- Turning plate of an indexing table; it carries the customer's tooling disc.
- Datum: centre of the top face, z up.
- Tooling disc: six M6 screws and two 5 mm pins on a 110 mm circle.
- Bearing: the lower inner race wire needs a corner at 156.2 mm diameter, z −13.9. A clamping ring, M145 × 1 with a notched 140.2 mm inner edge, holds the upper wire and sets the preload, which must stay set.
- An index plate, 130 × 6 mm, sits below z −15 and passes on 200 Nm.
- Six sprung 10 mm sleeves press down on a clutch ring there, three on radius 32 and three on 36, alternating every 60°. Each needs 13 mm of height with its spring.
- A fixed 34.7 mm post stands in the centre and needs a seal. It ends at z −4, with its full diameter up to z −5. The pinion's 50 mm crown rises to z −10.5.
- Housing recess: 164 mm wide, floor at z −21.5.
- Static loads, singly: 4,000 N down, 6,000 N sideways, 300 Nm tilting.
- Yearly number: 600.

Almost every face here is round and shares one axis, so the plate is turned from C45, then drilled and reamed. It is zinc-plated, with the fits masked.

The main body is 15 mm thick. The 13 mm spring pockets set that, and leave 2 mm of steel above them. Their floors are milled flat, as the 3 mm point of a 10 mm drill would break through. A rim outside the index plate reaches 3 mm lower. Without it only 1.1 mm would lie under the lower race wire; with it there are 4.1 mm.

The M145 × 1 thread stands directly above the race seat, with a relief 2 mm wide at its foot. An M3 screw at radius 67.5 puts its head in one of the ring's notches and keeps the preload.

Two 8 mm dowels on a 96 mm circle carry the locking torque: 200 Nm / 0.096 m = 2,080 N each, or 41 MPa in shear. Three M5 screws only hold the index plate up.

A 52 mm recess clears the pinion's crown by 1 mm at the top. Above it, the 35 mm bore has an O-ring groove for the post.

The model, in CadQuery:

```python
"""Plate."""

from math import cos, radians, sin
import cadquery as cq

M3 = (3, 0.5)
M5 = (5, 0.8)
M6 = (6, 1)
RING_THREAD = (145, 1)
EDGE, MOUTH, PRESS = 0.5, 0.4, 0.02
WELL_D = 52
STATIONS = 3
STEP = 360 / STATIONS
POST_D = 35
TOP, PLATE_D, PLATE_T, TOOL_CIRCLE, TOOL_TAP, TOOL_PIN_D, TOOL_PIN_DEPTH = 79, 140, 15, 110, 10, 5, 8
RING_D = 160
RING_LIP = 3.5
SCALLOPS, SCALLOP_R, SCALLOP_D, LOCK_SCREW_ANGLE = 60, 67.5, 8.8, -30
RACE_R = 81
RACE_Z = 68
RACE_W = 5.8
RIM_D, RIM_H, RELIEF_W, RELIEF_DEPTH, LOCK_SCREW_TAP = 132, 3, 2, 0.7, 7.5
CROWN_ROOM, POST_GROOVE = 5.5, (38, 5.5, 2.6)  # O-ring 35 x 2: diameter, depth under the top, width
INDEX_T = 6
INDEX_CIRCLE = 96
INDEX_TAP = 7.5
INDEX_PIN = (8, 16)
DETENT_CIRCLES, DETENT_D, DETENT_DEPTH = (64, 72), 10, 13  # one seat a station on each circle: the clutch clicks in at the stations only


def circle(diameter, count, start=0):
    """Places evenly spaced on a circle."""
    angles = [radians(start + 360 * i / count) for i in range(count)]
    return [(diameter / 2 * cos(a), diameter / 2 * sin(a)) for a in angles]


TOOL_SCREWS, TOOL_PINS = circle(TOOL_CIRCLE, 6), circle(TOOL_CIRCLE, 2, 90)
INDEX_SCREWS, INDEX_PINS = circle(INDEX_CIRCLE, 3, 15), circle(INDEX_CIRCLE, 2, 165)
DETENT_PLACES = circle(DETENT_CIRCLES[0], STATIONS) + circle(DETENT_CIRCLES[1], STATIONS, STEP / 2)
SCALLOP_PLACES = circle(2 * SCALLOP_R, SCALLOPS, LOCK_SCREW_ANGLE)


def core(thread):
    return round((thread[0] - thread[1]) * 20) / 20


def band(inner, outer, z, width):
    return [(inner, z), (outer, z), (outer, z + width), (inner, z + width)]


def turned(profile):
    """Round piece from the (diameter, z) corners of its half section."""
    corners = [(d / 2, z) for d, z in profile]
    return cq.Workplane("XZ").polyline(corners).close().revolve(360, (0, 0, 0), (0, 1, 0))


RACE_MID, RACE_SEAT_D = RACE_Z - TOP, 2 * RACE_R - RACE_W
PLATE_STEP = -RING_LIP - EDGE
PLATE_OUTSIDE = [(PLATE_D - EDGE, 0), (PLATE_D, -EDGE / 2), (PLATE_D, PLATE_STEP), (RING_THREAD[0] - 1.4, PLATE_STEP),
                 (RING_THREAD[0], PLATE_STEP - 0.7), (RING_THREAD[0], RACE_MID), (RACE_SEAT_D, RACE_MID),
                 (RACE_SEAT_D, RACE_MID - RACE_W / 2), (RING_D, RACE_MID - RACE_W / 2), (RING_D, -PLATE_T - RIM_H)]
PLATE_UNDERSIDE = [(RIM_D, -PLATE_T - RIM_H), (RIM_D, -PLATE_T), (WELL_D, -PLATE_T), (WELL_D, CROWN_ROOM - PLATE_T),
                   (POST_D + 2 * EDGE, CROWN_ROOM - PLATE_T), (POST_D, CROWN_ROOM - PLATE_T + EDGE)]
PLATE_BORE = [(POST_D, -EDGE / 2), (POST_D + EDGE, 0)]
PLATE_RELIEF = band(RING_THREAD[0] - 2 * RELIEF_DEPTH, RING_THREAD[0], RACE_MID, RELIEF_W)
PLATE_GROOVE = band(POST_D, POST_GROOVE[0], -POST_GROOVE[1] - POST_GROOVE[2], POST_GROOVE[2])
INDEX_PIN_DEPTH = INDEX_PIN[1] - INDEX_T
INDEX_PIN_BORE = INDEX_PIN[0] - PRESS

plate = (
    turned(PLATE_OUTSIDE + PLATE_UNDERSIDE + PLATE_BORE)
    .cut(turned(PLATE_RELIEF))
    .cut(turned(PLATE_GROOVE))
)

# Holes from the top
plate = (
    plate.copyWorkplane(cq.Workplane("XY"))
    .pushPoints(TOOL_SCREWS)
    .cskHole(M6[0], M6[0] + 2 * MOUTH, 90, TOOL_TAP)
    .pushPoints(TOOL_SCREWS)
    .hole(core(M6), TOOL_TAP + 2 * M6[1])
    # H7, for the tooling disc's dowels
    .pushPoints(TOOL_PINS)
    .cskHole(TOOL_PIN_D, TOOL_PIN_D + 2 * EDGE, 90, TOOL_PIN_DEPTH)
    .pushPoints(TOOL_PINS)
    .hole(round(TOOL_PIN_D - 0.2, 1), TOOL_PIN_DEPTH + 0.6)
    .pushPoints(SCALLOP_PLACES[:1])
    .cskHole(M3[0], SCALLOP_D, 90, LOCK_SCREW_TAP)
    .pushPoints(SCALLOP_PLACES[:1])
    .hole(core(M3), LOCK_SCREW_TAP + 2 * M3[1])
)

# Holes from the underside
plate = (
    plate.copyWorkplane(cq.Workplane("XY", origin=(0, 0, -PLATE_T)))
    .pushPoints(INDEX_SCREWS)
    .circle(M5[0] / 2)
    .cutBlind(INDEX_TAP)
    .pushPoints(INDEX_SCREWS)
    .circle(core(M5) / 2)
    .cutBlind(INDEX_TAP + 2 * M5[1])
    .pushPoints(INDEX_PINS)
    .circle(INDEX_PIN_BORE / 2)
    .cutBlind(INDEX_PIN_DEPTH)
    .pushPoints(INDEX_PINS)
    .circle(round(INDEX_PIN_BORE - 0.2, 1) / 2)
    .cutBlind(INDEX_PIN_DEPTH + 0.6)
    .pushPoints(DETENT_PLACES)
    .circle(DETENT_D / 2)
    .cutBlind(DETENT_DEPTH)
)

result = plate
```
